Behind each ear of a helmet sits a small air cylinder that flaps the ear. Your part holds it to the cap, on the left and on the right.

Datum is the dome's centre. The cap is 1.2 mm stainless 304; at and below the datum its outside is an upright ellipse, 87 mm half breadth and 100 mm half length, ending in a level edge 21 mm below. The cylinder's mounting point is 87 mm out, 63 mm back and 19 mm down. Toward its tail the axis turns 15 degrees inward and rises 15 degrees. The neck is M8 x 1, 8 mm long; nut and body are both 15 mm across the corners, and the nut is 4 mm high. Force: about 16 N along the axis, both ways; the ear takes it 14 mm below the axis and 13 mm nearer the cap. Two a year.

The simplest holder is a flat plate square to the cylinder's axis, with its foot cut to the cap's curve. It needs no bends, and the same blank turned over serves the other side. I use 3 mm 304, which welds to the cap and leaves thread for the nut.

The hole is 8.6 mm, so the cylinder can be lined up before its nut is tightened. The eye around it has a 9 mm radius and covers the 15 mm nut.

The mounting point lies only 2 mm above the cap's edge. The foot is therefore shifted upward, from 4 to 20 mm above the hole, and lands on sound sheet. It is 16 mm wide and about 16 mm from the hole: 16 x 16/24 gives 11 MPa in bending, and less where the ear takes the force nearer the cap. The push also twists the foot, whose middle lies 12 + 14 = 26 mm above it: 16 x 26/42 gives 10 MPa in shear. Even together that is about 20 MPa, a tenth of what 304 yields at. Two 3 mm tabs locate it in 4.4 mm holes in the cap for welding.

CAD program (OpenSCAD, mm):

```openscad
// Ear lug, drawn flat: the origin is the middle of its hole, x is up and the foot looks to -y.
//
// Places on the helmet don't count from the dome's centre here: it lies at y = -3, z = 45.

$fn = 96;

CROWN_Y = -3;  // centre of the dome
CROWN_Z = 45;
SHELL = [87, 100, 92];  // half breadth, half length, height above the centre
PLATE_T = 3;
WELD_GAP = 0.02;
TAB_W = 3;
TAB_L = 1.5;
LUG_TABS = [7.5, 16.5];
NECK_HOLE = 8.6;
EAR_LUG_AT = [87, 60, 26];
EAR_TOE = 15;
EAR_DIP = 15;
LUG_R = 9;
LUG_FOOT = [4, 20];
eps = 0.01;

// The lug's axes on the helmet: x up, y outward and level, z along the cylinder toward its tail
tail = [-sin(EAR_TOE) * cos(EAR_DIP), cos(EAR_TOE) * cos(EAR_DIP), sin(EAR_DIP)];
outward = [cos(EAR_TOE), sin(EAR_TOE), 0];
up = cross(outward, tail);
lug_at = EAR_LUG_AT - PLATE_T * tail;

// How far a level line runs inward from start until it crosses the shell's outside
function to_shell(start) =
    let (
        p = [start.x / SHELL.x, (start.y - CROWN_Y) / SHELL.y],
        w = [outward.x / SHELL.x, outward.y / SHELL.y],
        h = max(start.z - CROWN_Z, 0) / SHELL.z,
        a = w * w,
        b = p * w,
        c = p * p + h * h - 1
    )
    (b - sqrt(b * b - a * c)) / a;

// The point at which the flat lug, run from station x toward -y, butts on the shell
function foot_on_shell(x, faces = [0, PLATE_T]) =
    [x, WELD_GAP - min([for (z = faces) to_shell(lug_at + x * up + z * tail)])];

function arc(centre, r, from, to, steps) =
    [for (i = [0 : steps]) let (t = from + (to - from) * i / steps)
        centre + r * [cos(t), sin(t)]];

// Centre of the circle through three points
function centre_of(a, b, c) =
    let (u = b - a, v = c - a)
    a + [v.y * (u * u) - u.y * (v * v), u.x * (v * v) - v.x * (u * u)] / (2 * cross(u, v));

function angle_of(v) = atan2(v.y, v.x);

// Where a line from point touches the round of the lug
function touch_angle(point, turn) = angle_of(point) + turn * acos(LUG_R / norm(point));

module tabs() {
    for (x = LUG_TABS)
        translate(foot_on_shell(x, [PLATE_T / 2]))
            square([TAB_W, 2 * TAB_L], center = true);
}

module lug_outline() {
    low = LUG_FOOT[0];
    high = LUG_FOOT[1];
    foot = [for (x = [low, (low + high) / 2, high]) foot_on_shell(x)];
    centre = centre_of(foot[0], foot[1], foot[2]);

    polygon(concat(
        arc(centre, norm(foot[0] - centre),
            angle_of(foot[0] - centre), angle_of(foot[2] - centre), 8),
        arc([0, 0], LUG_R,
            touch_angle(foot[2], 1), touch_angle(foot[0], -1) + 360, $fn)
    ));
    tabs();
}

difference() {
    linear_extrude(PLATE_T)
        lug_outline();
    translate([0, 0, -eps])
        cylinder(d = NECK_HOLE, h = PLATE_T + 2 * eps);
}
```
